Rear half of the shell round a robot's left shoulder drive. Origin: where the shoulder's pitch axis leaves the torso; x out along it, y back, z up.

The shell turns with the drive about −x, from −70° to 170° (forward is positive), against a torso face 94 across at x = 0. A 4 mm lead comes out of that face about 35 mm from the axis and climbs inward: it stands up to 4 mm out at a radius of 31, and 20 mm out at the axis.

The drive, 56 across, lies along y through x 52, z −12. It ends at y = 26, with M2 threads at z 13 and −37. The arm swings about it: its shell passes behind yours at y = 32, and its body, 84 across, starts 47 mm from the drive's axis and swings in to 30° inward of −z.

The lead must be held at (24, 23, 8), running along (1, 0, 1), and then plugs into the drive's rear end. A second 4 mm lead, from the socket beside it, must pass out rearward near x 39, z −8 into the arm. The front half meets yours at y = 0. Only handling loads. 40 a year.

Almost every face here is set by something that moves past it. The shape is a barrel round the drive on a cone toward the torso, with 2.2 mm walls, printed in PA12 and painted. A mould for forty would not pay.

- The cone starts 0.6 mm from the torso's face, 91 mm across. Over the lead, its flat back is cut away for the first 5 mm and more.
- The back is flat at y = 31.2, so the arm's shell passes with 0.8 mm to spare.
- The armpit is cut off square, 46 mm from the drive's axis, with a 90 mm opening for the arm's body. The slanted edge left there is trimmed to a blunt land.

A block inside the wall forms a saddle, with a tunnel for a cable tie that holds the lead. An 18 mm hole lets the second lead out to the arm. Two M2 screws fix the half to the drive, through floors 3 mm thick. Two tapping screws, sunk in bosses, draw the front half on.

The model, in FreeCAD:

```python
"""Left shoulder back."""

import math
import FreeCAD as App
import Part
from FreeCAD import Vector

X = Vector(1, 0, 0)
Y = Vector(0, 1, 0)
Z = Vector(0, 0, 1)
SHOULDER_TILT = 20
SHOULDER_OUT, SHOULDER_DROP = 52, 12  # the roll axis, along and under the pitch axis
CLEARANCE = 2.4  # of an M2 screw
SOCKET_HEAD = 3.8  # ISO 4762, M2
TAPPING_FLOOR = 3
TAPPING_CLEARANCE, TAPPING_RECESS = 2.5, 4.7  # for its shank and its head
TIE_BOSS = 7.6
RIM_LAND = 0.8  # where a printed wall is cut at a slant, it ends so thick
SMALL_LENGTH = 49  # of the joint module
SMALL_COVER_R = 25  # radius of the circle of its cover's screws
THIN_WALL = 2.2
ROOT_D = 94
ARM_R, BALL_R, ARM_INWARD = 42, 41, 10
ROLL_MOUNT_Y = -23
SMALL_RING = 5  # thickness of the bracket round the output
SHOULDER_HORN_Z = -20
ARM_LEAD = 4
CABLE_TIE = (2.5, 1)
CABLE_TIE_PLAY = 0.4
SADDLE_LENGTH, SADDLE_BRIDGE = 8, 2
SHOULDER_LEAD_ROOM, SHOULDER_LEAD_LAND_Z = (78, 5), -9
# A cable tie draws the lead onto a printed saddle: x toward the saddle's foot, z along the lead
SHOULDER_HOLD = App.Placement(Vector(24, 23, 8), App.Rotation(Y, Vector(-1, 0, 1), Vector(1, 0, 1), "ZXY"))
SADDLE_DEPTH = 9  # of that foot, from the lead's centre
POST_FLOOR, REACH = 3, 90
BALL_SIDES = (ROLL_MOUNT_Y - SMALL_RING, ROLL_MOUNT_Y + SMALL_LENGTH + 5.2)
SHOULDER_TIES = [(14, 26), (13, -32)]


def belt(*wheels):
    """The outline that runs anticlockwise round circles (x, y, r)."""
    normals = []
    for a, b in zip(wheels, wheels[1:] + wheels[:1]):
        normals.append(math.atan2(b[1] - a[1], b[0] - a[0]) - math.acos((a[2] - b[2]) / math.dist(a[:2], b[:2])))

    def touch(wheel, angle):
        return Vector(wheel[0] + wheel[2] * math.cos(angle), wheel[1] + wheel[2] * math.sin(angle), 0)

    edges = []
    for k, wheel in enumerate(wheels):
        before, after = normals[k - 1], normals[k]
        start, end = touch(wheel, before), touch(wheel, after)
        if (start - end).Length > 1e-5:
            middle = before + ((after - before) % (2 * math.pi)) / 2
            edges.append(Part.Arc(start, touch(wheel, middle), end).toShape())
        edges.append(Part.LineSegment(end, touch(wheels[(k + 1) % len(wheels)], after)).toShape())
    return Part.Face(Part.Wire(edges))


def box(x0, x1, y0, y1, z0, z1):
    return Part.makeBox(x1 - x0, y1 - y0, z1 - z0, Vector(x0, y0, z0))


def pegs(d, spots, out, start, end):
    """Cylinders at each spot, from start to end along out."""
    return [Part.makeCylinder(d / 2, end - start, p + out * start, out) for p in spots]


def cut_all(body, tools):
    for tool in tools:
        body = body.cut(tool)
    return body


def across(spots, y):
    return [Vector(x, y, z) for x, z in spots]


def shoulder_rim():
    """Two threads in the rear cover, for the shell that hides the module."""
    y = ROLL_MOUNT_Y + SMALL_LENGTH
    return [Vector(SHOULDER_OUT, y, -SHOULDER_DROP + r) for r in (SMALL_COVER_R, -SMALL_COVER_R)]


def saddle():
    r = ARM_LEAD / 2
    block = box(r, SADDLE_DEPTH, -r, r, -SADDLE_LENGTH / 2, SADDLE_LENGTH / 2)
    return block.transformed(SHOULDER_HOLD.toMatrix())


def tie_tunnel():
    """The way of a cable tie round its lead and under the saddle's bridge."""
    r, under = ARM_LEAD / 2, ARM_LEAD / 2 + SADDLE_BRIDGE
    reach = CABLE_TIE[0] / 2 + CABLE_TIE_PLAY

    def around(grow, half):
        face = belt((0, 0, r + grow), (under, -r, grow), (under, r, grow))
        return face.translated(Z * -half).extrude(Z * (2 * half))

    band = around(CABLE_TIE[1] + CABLE_TIE_PLAY, reach).cut(around(0, reach + 1))
    return band.transformed(SHOULDER_HOLD.toMatrix())


def swept(grow, start, end):
    """The room in which the arm's cheek swings, from start to end along y."""
    face = belt((SHOULDER_OUT, -SHOULDER_DROP, ARM_R + 1.5 + grow), (SHOULDER_OUT - 58, -70, 12 + grow), (SHOULDER_OUT + 30, -70, 12 + grow))
    face = face.transformed(App.Placement(Vector(0, end, 0), App.Rotation(X, 90)).toMatrix())
    return face.extrude(Y * (start - end))


def shoulder_body(seam, wall=0):
    """The half of the body that lies behind the seam."""
    # the barrel, its flanks rounded into each other
    slant, bulge = math.atan2(13, 50), 100
    centre = BALL_R + 1 - wall - bulge / math.cos(slant)
    end_r = BALL_R - 12 - wall
    flank_r, flank_y = centre + bulge * math.cos(slant), bulge * math.sin(slant)

    def at(r, y):  # on the side toward the cone, which hides the barrel's seam
        return Vector(SHOULDER_OUT - r, y, -SHOULDER_DROP)

    profile = Part.Wire([
        Part.LineSegment(at(0, -50), at(end_r, -50)).toShape(),
        Part.LineSegment(at(end_r, -50), at(flank_r, -flank_y)).toShape(),
        Part.Arc(at(flank_r, -flank_y), at(centre + bulge, 0), at(flank_r, flank_y)).toShape(),
        Part.LineSegment(at(flank_r, flank_y), at(end_r, 50)).toShape(),
        Part.LineSegment(at(end_r, 50), at(0, 50)).toShape(),
        Part.LineSegment(at(0, 50), at(0, -50)).toShape(),
    ])
    barrel = Part.Face(profile).revolve(at(0, 0), Y, 360)
    barrel = barrel.common(box(0, 120, BALL_SIDES[0] - 1, BALL_SIDES[1] + 1, -80, 80))

    # the cone
    sections = []
    for r, spot in (((ROOT_D - 3) / 2 - wall, Vector(0.6 - wall, 0, 0)),
                    (BALL_R - 3 - wall, Vector(SHOULDER_OUT - 4, 0, 2 - SHOULDER_DROP))):
        circle = Part.Wire([Part.makeCircle(r)])
        circle.Placement = App.Placement(spot, App.Rotation(Y * -1, Z * -1, X, "ZXY"))
        sections.append(circle)
    cone = Part.makeLoft(sections, True, True)
    return barrel.fuse(cone).common(box(-10, 120, seam, 60, -80, 80))


def shoulder_shell(seam):
    """A barrel on a cone, flattened where the arm's cheeks pass over it and open in the armpit."""
    tilt = math.radians(SHOULDER_TILT + ARM_INWARD)
    hanging = Vector(-math.sin(tilt), 0, -math.cos(tilt))
    armpit = Vector(SHOULDER_OUT, 0, -SHOULDER_DROP) + hanging * 46

    room = cut_all(
        shoulder_body(seam - 1, THIN_WALL),
        [swept(THIN_WALL, BALL_SIDES[1] - THIN_WALL, 60)]
        + pegs(TIE_BOSS, across(SHOULDER_TIES, 0), Y, -REACH, REACH)
        + pegs(SOCKET_HEAD + 3.6, shoulder_rim(), Y, 0, REACH)
        + [saddle()],
    )

    shell = cut_all(shoulder_body(seam), [
        room,
        swept(0, BALL_SIDES[1], 60),
        box(0, 5, BALL_SIDES[1], 60, -40, SHOULDER_HORN_Z),  # the cone's horn ends blunt
    ])
    shell = cut_all(shell, pegs(2 * ARM_R + 6, [armpit], hanging, 0, 54))

    # takes the feather edge off the wall that is cut at a slant
    sheet = Part.Face(Part.Wire([Part.makeCircle(ARM_R + 10, armpit - hanging * RIM_LAND, hanging)]))
    land = room.common(sheet)
    shell = cut_all(shell, [face.translated(hanging * (-2 * RIM_LAND)).extrude(hanging * (4 * RIM_LAND)) for face in land.Faces])

    lead_d, lead_x = SHOULDER_LEAD_ROOM
    lead_land = Part.makeCylinder(lead_d / 2, 2 * lead_x, Vector(0, 0, 0), X)
    lead_land = lead_land.common(box(-1, 2 * lead_x + 1, BALL_SIDES[1], 60, -40, SHOULDER_LEAD_LAND_Z))
    shell = cut_all(shell, [
        Part.makeCylinder(9, 40, Vector(SHOULDER_OUT - 13, 20, 4 - SHOULDER_DROP), Y),  # for the cable
        Part.makeCylinder(lead_d / 2, lead_x, Vector(0, 0, 0), X),  # the flat back passes over the lead from the torso
        lead_land,  # its slanted wall ends in a land
        tie_tunnel(),
    ])

    # for tapping screws that draw one cover onto another
    ties = across(SHOULDER_TIES, seam)
    holes = pegs(TAPPING_CLEARANCE, ties, Y, -1, TAPPING_FLOOR) + pegs(TAPPING_RECESS, ties, Y, TAPPING_FLOOR, REACH)
    # for the screws into the module's rear cover
    holes += pegs(CLEARANCE, shoulder_rim(), Y, -1, POST_FLOOR) + pegs(SOCKET_HEAD + 0.6, shoulder_rim(), Y, POST_FLOOR, REACH)
    return cut_all(shell, holes).removeSplitter()


seam = 0
cover = shoulder_shell(seam)

result = cover
Part.show(result)
```
